- 6,000 a year, two in each air cylinder. Each keeps the tool plate from tilting and turning.
- Datum: the body's front face. Bronze bushes of 20 mm bore lie at 0–16 and 52–68 mm; behind them is a 22 mm clear hole through the 244 mm body and the bracket.
- The plate's back face is 6 mm in front of the datum when retracted and travels 200.1 mm forward. The rod must stay in both bushes throughout.
- An M12 x 1.75 bolt comes through the plate and reaches 26.5 mm into the rod. It must stay tight under shaking.
- The rod must be held from turning while the bolt is tightened, using only the 6 mm gap.
- Load: 75 N sideways, 214 mm ahead of the datum at full stroke; shift there at most 0.6 mm with play.
- Room: up to 60 mm behind the body. Greased once.

Stiffness sets the diameter. At 20 mm the rod bends 75 x 222² x 274 / (3 x 205,000 x 7,730) = 0.21 mm; play of 0.04 mm adds about 0.15 mm. At 16 mm the sum would be 0.67 mm.

Length: 6 + 200.1 + 68 + 1 mm end chamfer = 275.1, so 276 mm. It stands 26 mm behind the body when retracted.

C45 bar is turned, drilled and tapped, then ground to 19.92 mm, hard chromed and polished. The chrome takes up part of the 0.08 mm to the bush and gives a hard running face.

The first 10 mm of the hole is plain, 12.2 mm wide, so the bolt has a free length to stretch; the thread runs on to 30 mm. Two flats, 17 mm apart and 5 mm long, take a thin spanner and stop 1 mm short of the body.

CAD program (CadQuery, mm):

```python
"""Guide rod. Its front end, against the tool plate, is at z = 0 and +z runs rearward; retracted, the body's front face is at z = 6."""

import math
import cadquery as cq

EDGE, MOUTH = 0.3, 0.5  # countersink at the hole's mouth, chamfer on the rod's front edge
DRILL_POINT = 140
TAP_DRILL = {8: 6.8, 12: 10.2}
GUIDE_M = 12
ROD_THREAD = 30
ROD_DRILL = 35
STRETCH_L, STRETCH_PLAY = 10, 0.2  # the rods' threads begin this deep, so that the bolts stretch and stay tight
GUIDE_D = 20
GUIDE_L = 276
GUIDE_LEAD = 1
ROD_PLAY = 0.08
GUIDE_FLATS = 17
FLATS_L = 5


def point_length(d):
    return d / 2 / math.tan(math.radians(DRILL_POINT / 2))


def blind_hole(d, core, thread, drilled):
    """A tapped or reamed hole under z = 0, with its countersink and drill point."""
    return (
        cq.Workplane("XZ")
        .polyline([(0, 0), (0, -drilled - point_length(core)), (core / 2, -drilled), (core / 2, -thread),
                   (d / 2, -thread), (d / 2, -EDGE), (d / 2 + EDGE, 0)])
        .close()
        .revolve(360, (0, 0, 0), (0, 1, 0))
    )


d = GUIDE_D - ROD_PLAY
hole = blind_hole(GUIDE_M, TAP_DRILL[GUIDE_M], ROD_THREAD, ROD_DRILL).rotate((0, 0, 0), (1, 0, 0), 180)
stretch = cq.Workplane("XY").circle((GUIDE_M + STRETCH_PLAY) / 2).extrude(STRETCH_L)
flats = cq.Workplane("XY").rarray(GUIDE_FLATS + d, 1, 2, 1).rect(d, d).extrude(FLATS_L)

result = (
    cq.Workplane("XY")
    .circle(d / 2)
    .extrude(GUIDE_L)
    .faces("<Z").edges().chamfer(MOUTH)
    .faces(">Z").edges().chamfer(GUIDE_LEAD)
    .cut(hole)
    .cut(stretch)
    .cut(flats)
)
```
